A robot's sprung bumper slides 18 mm back on two guides, and this plate holds the guides and the switch that feels the touch. Heights are from the floor and widths from the centre line: it closes the front edge of a steel channel 110 mm wide, from 108 to 140 mm high; the guide bushes, 16.1 mm outside for a press fit, sit 76 mm to either side at 114 mm; and the switch has an M12 × 1 thread on the centre line at 121 mm. Beyond 68 mm from the centre the bumper's arms pass overhead with their underside at 131 mm, and its bar stops 22 mm ahead of the channel. A push of 250 N may land on one guide alone; the place is damp, and 1,000 a year are wanted.

Guides and switch share one flat plate, so their spacing comes from a single cut. It is S235, laser cut, welded across the channel's front edge and powder coated. The bush holes are reamed to 16.02 mm for the press fit. They and the switch's thread are plugged while the plate is coated: powder 0.07 mm thick would close the holes to about 15.9 mm and jam the thread.

Strength would allow thinner sheet: 250 N on one guide, 21 mm outside the channel, bends the 40 mm high section to about 12 MPa. The 8 mm is there for the fits. It gives the switch eight turns of its fine thread and the bushes a seat long enough to hold them square.

The outline is a 40 mm high middle with two lower ears. The middle reaches 140 mm, level with the channel. The ears stop at 128 mm, so the bumper's arms slide back over them with 3 mm to spare. They end 92 mm from the centre, which leaves 8 mm of steel outside each bush.

The model, in FreeCAD:

```python
"""Nose plate. Y runs forward from the drive axle, and the channel's front edge is at 424; z is the height from the floor."""

import FreeCAD as App
import Part
from FreeCAD import Vector

NOSE_Y = 424
NOSE_T = 8
SWITCH_Z = 121
GUIDE_X = 76
GUIDE_Z = 114
BRACKET_HALF = 55
BRACKET_TOP = 140
CORNER_R = 3
SIDES = (-1, 1)


def mirrored(half):
    """Corners of a symmetric outline from those of its right half."""
    return half + [(-x, z) for x, z in reversed(half) if x]


GUIDE_EAR = [(GUIDE_X + 16, GUIDE_Z - 14), (GUIDE_X + 16, GUIDE_Z + 14), (GUIDE_X - 11, GUIDE_Z + 14), (BRACKET_HALF + 5, BRACKET_TOP)]
holes = [(0, SWITCH_Z, 12), *((s * GUIDE_X, GUIDE_Z, 16.02) for s in SIDES)]

points = [Vector(x, NOSE_Y, z) for x, z in mirrored(GUIDE_EAR)]
face = Part.Face(Part.makePolygon(points + points[:1]))
piece = face.extrude(Vector(0, NOSE_T, 0))

# Round the outline's corners, whose edges run through the thickness
corners = [e for e in piece.Edges if e.BoundBox.YLength > NOSE_T / 2]
piece = piece.makeFillet(CORNER_R, corners)

for x, z, d in holes:
    piece = piece.cut(Part.makeCylinder(d / 2, NOSE_T, Vector(x, NOSE_Y, z), Vector(0, 1, 0)))

result = piece
Part.show(result)
```
